- Keeps damp and dust out of an electronics box between its walls and its lid.
- The walls' top edge is a rectangle, 303.6 x 263.6 outside and 1.9 thick.
- The lid's flat underside lies 2 above that edge.
- Along both long sides the lid bends down. The inside radius of 1.9 starts 130 from the centreline.
- The gasket stays with the lid when the box is opened for service.
- Four M4 screws hold the lid. They go in sideways, through its bent-down sides into the box walls, and don't pull it down. A hand presses the lid onto the gasket while they are driven, so the closing force is small.
- Vented bay, 0 to 40 °C, some spray.
- 100 a year.

With only a hand to press the lid down, the seal must squash easily, so I choose soft foam. It must be closed-cell, such as EPDM: open-cell foam squashed by only a third soaks up spray and lets it through. It is 3 thick in a gap of 2. The wall's edge sinks in by 1 mm, a third of the thickness, which also takes up unevenness in a folded box.

The ring is 10 wide, though the wall is only 1.9. The extra width lies inward and gives the glue a broad face on the lid.

Outside it measures 303.6 x 261.7. The short sides reach the wall's outer face. The long sides stop about 1 mm short of it, because a full-width ring would ride further up the lid's bend. That leaves half of the wall's thickness under foam on those sides, so the gasket must be glued on carefully.

It is laser-cut in one piece, without corner joints to leak. At 100 a year a cutting die is not worth buying.

CAD program (CadQuery, mm):

```python
"""Lid gasket."""

import cadquery as cq

T19 = 1.9
BOX = (296, 256, 100)
LID_GASKET = (10, 3)


def plate(width, depth, thickness, radius):
    """A flat piece on z = 0, with rounded corners."""
    return (
        cq.Workplane("XY")
        .rect(width, depth)
        .extrude(thickness)
        .edges("|Z")
        .fillet(radius)
    )


(width, depth, _), (band, thickness) = BOX, LID_GASKET

result = plate(width + 4 * T19, depth + 3 * T19, thickness, 1).cut(
    plate(width + 4 * T19 - 2 * band, depth + 3 * T19 - 2 * band, thickness, 3)
)
```
